Magnet body of a spring-applied holding brake for a robot joint; 1,000 a year. Datum: the face toward the armature.

- Armature: 72 to 102 mm across, pulled back over 0.2 mm.
- Coil: potted ring, 76.2 × 86.8 × 4.7 mm. Its two 1 mm leads leave outward at 352.5°.
- Springs: twelve, 4 mm outside, 7.9 mm free length, 8.4 N/mm. Each must give about 18.5 N with the brake on. They sit on a 94 mm circle from 7.5°.
- On that circle also: four M3 screws from the front, from 52.5°; four from the carrier behind, from 22.5°; and two M3 release screws passing through at 82.5° and 262.5°.
- Carrier: 102 mm bore round the rear 3.5 mm, floor 7 mm behind the datum.
- The motor encoder's 70 mm hub turns inside, from 0.5 mm behind the datum rearward.

Flux has to loop round the coil, which calls for soft steel: an S235 ring, turned, then milled and drilled. It measures 72 by 101.9 mm, so it slips into the carrier's bore.

The coil's groove is 5 mm deep, which sinks the coil 0.3 mm below the face and keeps it off the armature. Behind it 2 mm of steel remains. That floor offers π × 76 × 2 = 478 mm² to the flux, slightly more than the inner pole's 465 mm².

Spring pockets are 4.3 mm wide and 5.5 mm deep. With the 0.2 mm gap each spring is 5.7 mm long and pushes with (7.9 − 5.7) × 8.4 = 18.5 N. Threads, release holes and the 5 mm wide lead slot all lie midway between pockets, where the rim is solid.

CAD program (CadQuery, mm):

```python
"""Brake body."""

import math
import cadquery as cq


def polar(radius, angle):
    return radius * math.cos(math.radians(angle)), radius * math.sin(math.radians(angle))


class Pattern:
    """Evenly spaced places on a circle about the axis."""

    def __init__(self, d, count, first=0):
        self.d, self.count, self.first = d, count, first

    @property
    def angles(self):
        return [self.first + 360 * k / self.count for k in range(self.count)]

    @property
    def spots(self):
        return [polar(self.d / 2, angle) for angle in self.angles]


class Ring:
    """Catalogue sizes of a bearing, seal or magnet."""

    def __init__(self, bore, d, width):
        self.bore, self.d, self.width = bore, d, width


EDGE = 0.3
LEAD = 0.5
PILOT_PLAY = 0.1
CLEARANCE = {2: 2.4, 3: 3.4, 4: 4.5, 5: 5.5}  # ISO 273 medium
BRAKE = Ring(72, 102, 7)
COIL = Ring(76, 87, 5)  # its groove
BRAKE_SPRINGS = Pattern(94, 12, 7.5)
SLEEVES = Pattern(BRAKE_SPRINGS.d, 4, 52.5)
BRAKE_SCREWS = Pattern(BRAKE_SPRINGS.d, 4, 22.5)
RELEASE_HOLES = Pattern(BRAKE_SPRINGS.d, 2, 82.5)  # two M3 screws of the bench draw the armature back and free the disc
SPRING_POCKET_D, SPRING_POCKET = 4.3, 5.5
BRAKE_LEAD_ANGLE, BRAKE_LEAD_W, BRAKE_LEAD_DEPTH = 352.5, 5, 2.5


def annulus(bore, d, width):
    return cq.Workplane("XY").circle(d / 2).circle(bore / 2).extrude(width)


body = (
    annulus(BRAKE.bore, BRAKE.d - PILOT_PLAY, BRAKE.width)
    .faces("<Z").edges().chamfer(EDGE)
    .faces(">Z").edges(cq.selectors.RadiusNthSelector(0)).chamfer(EDGE)
    .faces(">Z").edges(cq.selectors.RadiusNthSelector(-1)).chamfer(LEAD)
)

lead_slot = (
    cq.Workplane("XY")
    .box(BRAKE.d - COIL.d, BRAKE_LEAD_W, BRAKE_LEAD_DEPTH, centered=(False, True, False))
    .translate(((COIL.bore + COIL.d) / 4, 0, 0))
    .rotate((0, 0, 0), (0, 0, 1), BRAKE_LEAD_ANGLE)
)

result = (
    body.cut(annulus(COIL.bore, COIL.d, COIL.width))
    .cut(lead_slot)
    .pushPoints(BRAKE_SPRINGS.spots).circle(SPRING_POCKET_D / 2).cutBlind(SPRING_POCKET)
    .pushPoints(SLEEVES.spots + BRAKE_SCREWS.spots).circle(3 / 2).cutThruAll()
    .pushPoints(RELEASE_HOLES.spots).circle(CLEARANCE[3] / 2).cutThruAll()
)
```
